- A serving robot has a depth camera low in its front that looks up past the shelves. This part holds it behind a sloping window.
- Datum: top of the metal deck below is height 0; y from the robot's axis, front negative.
- Camera: 80 × 20 × 20 mm, 55 g. It looks up and forward, 18.8 degrees off vertical, with the centre of its back at y = -180.2, height 8.4.
- It has M3 threads, 45 apart, in its back and in its front long side. Those in the side lie halfway up: y = -192.9, height 14.7.
- The deck, 4.76 thick, has holes for M4 at x = ±18, y = -177, reachable only from below once the camera is on.
- Keep clear of a deck opening behind y = -156 and of a cable hole that starts at x = 34.
- Possible drips; 2,000 a year.

The camera has threads in its side, which screws reach from the front, so a small angle does the job: a foot on the deck and a leg against that side. The leg leans forward 18.8 degrees, which sets the camera's aim by a single bend. I make it from 1.52 mm 5052-H32, laser cut and folded, ample for 55 g and not prone to rust.

The leg is about 21 mm long and ends 6 above the screw line. The foot runs back under the camera, from y = -189.5 to -168, and so stays clear of the deck's opening. At 55 mm wide, the part keeps 6.5 mm from the cable hole and has 5 mm beside each M3 hole's centre.

The foot's fixings lie under the camera, where no tool reaches. Its two 5.4 mm holes therefore take M4 clinch nuts, and the screws come up from below the deck.

The model, in CadQuery:

```python
"""Camera stand. It holds the upward camera square to the window, close behind it. The collar is the moulding whose sloping top holds that window.
Here z counts from the ground: the deck's top, height 0 in the brief, lies at z = 280.84."""

import math
import cadquery as cq

STEEL_T = 3.04
DECK_T = 3.04
PLATE_T = 4.76
THIN_T = 1.52
CLEAR = {3: 3.4, 4: 4.5, 5: 5.5, 6: 6.6, 8: 8.5}  # clearance holes by thread
CLINCH = {4: (5.4, 7.9, 2), 5: (6.4, 8.7, 2), 6: (8.7, 11, 4)}  # self-clinching nuts: shank, body, height
DRAFT = 0.6  # upright walls lean so that they leave the mould
FLOOR_Z = 100
BLOCK_L = 80
UPPER_POST_L = 90
FLOOR_TOP = FLOOR_Z + STEEL_T
DECK_Z = FLOOR_TOP + BLOCK_L
DECK_TOP = DECK_Z + DECK_T
UPPER_Z = DECK_TOP + UPPER_POST_L
UPPER_TOP = UPPER_Z + PLATE_T
SILL_Z, SILL_SLOPE = 378, 18.8  # height of the collar's top, drawn on to y = 0, and its slope in degrees
COLLAR_SEAM = 87
UP_EYE_Y = -186
CAMERA = (80, 20, 20)
CAMERA_PITCH = 45
UP_CAMERA_DEPTH = 6.8
UP_CAMERA_SHIFT = -3
STAND_W, STAND_HEEL, STAND_SCREW = 55, -168, (18, -177)


def sin(degrees):
    return math.sin(math.radians(degrees))


def cos(degrees):
    return math.cos(math.radians(degrees))


def tan(degrees):
    return math.tan(math.radians(degrees))


def pair(*points):
    """The points and their mirror images in x."""
    return [(side * p[0], *p[1:]) for p in points for side in (1, -1)]


def sill(y):
    return SILL_Z + y * tan(SILL_SLOPE)


def sill_plane(depth):
    """Parallel to the collar's top, at the upward camera."""
    top = cq.Plane(
        origin=(0, UP_EYE_Y, sill(UP_EYE_Y) + COLLAR_SEAM * tan(DRAFT)),
        xDir=(1, 0, 0),
        normal=(0, -sin(SILL_SLOPE), cos(SILL_SLOPE)),
    )
    return cq.Plane(top.toWorldCoords((0, 0, -depth)), top.xDir, top.zDir)


SILL = sill_plane(UP_CAMERA_DEPTH)
UP_CAMERA = cq.Plane(SILL.toWorldCoords((0, UP_CAMERA_SHIFT, -CAMERA[2])), SILL.xDir, SILL.zDir)
STAND_FACE = cq.Plane(
    UP_CAMERA.toWorldCoords((0, -CAMERA[1] / 2 - THIN_T, CAMERA[2] / 2)),
    UP_CAMERA.xDir,
    -UP_CAMERA.yDir,
)
_, STAND_TIP_Y, STAND_TIP_Z = STAND_FACE.toWorldCoords((0, 6, 0)).toTuple()

# the fold's sharp corners, as (y, z)
outer = (STAND_TIP_Y + (STAND_TIP_Z - UPPER_TOP) * tan(SILL_SLOPE), UPPER_TOP)
inner = (outer[0] + THIN_T * tan((90 - SILL_SLOPE) / 2), UPPER_TOP + THIN_T)

stand = (
    cq.Workplane("YZ")
    .polyline([
        (STAND_TIP_Y, STAND_TIP_Z),
        outer,
        (STAND_HEEL, UPPER_TOP),
        (STAND_HEEL, UPPER_TOP + THIN_T),
        inner,
        (STAND_TIP_Y + THIN_T * cos(SILL_SLOPE), STAND_TIP_Z + THIN_T * sin(SILL_SLOPE)),
    ])
    .close()
    .extrude(STAND_W / 2, both=True)
    .edges("|X").edges(cq.selectors.NearestToPointSelector((0, *inner))).fillet(THIN_T)
    .edges("|X").edges(cq.selectors.NearestToPointSelector((0, *outer))).fillet(2 * THIN_T)
)

camera_holes = (
    cq.Workplane(STAND_FACE)
    .rarray(CAMERA_PITCH, 1, 2, 1)
    .circle(CLEAR[3] / 2)
    .extrude(2 * THIN_T, both=True)
)
nut_holes = (
    cq.Workplane("XY", origin=(0, 0, UPPER_TOP))
    .pushPoints(pair(STAND_SCREW))
    .circle(CLINCH[4][0] / 2)
    .extrude(2 * THIN_T, both=True)
)

result = stand.cut(camera_holes).cut(nut_holes)
```
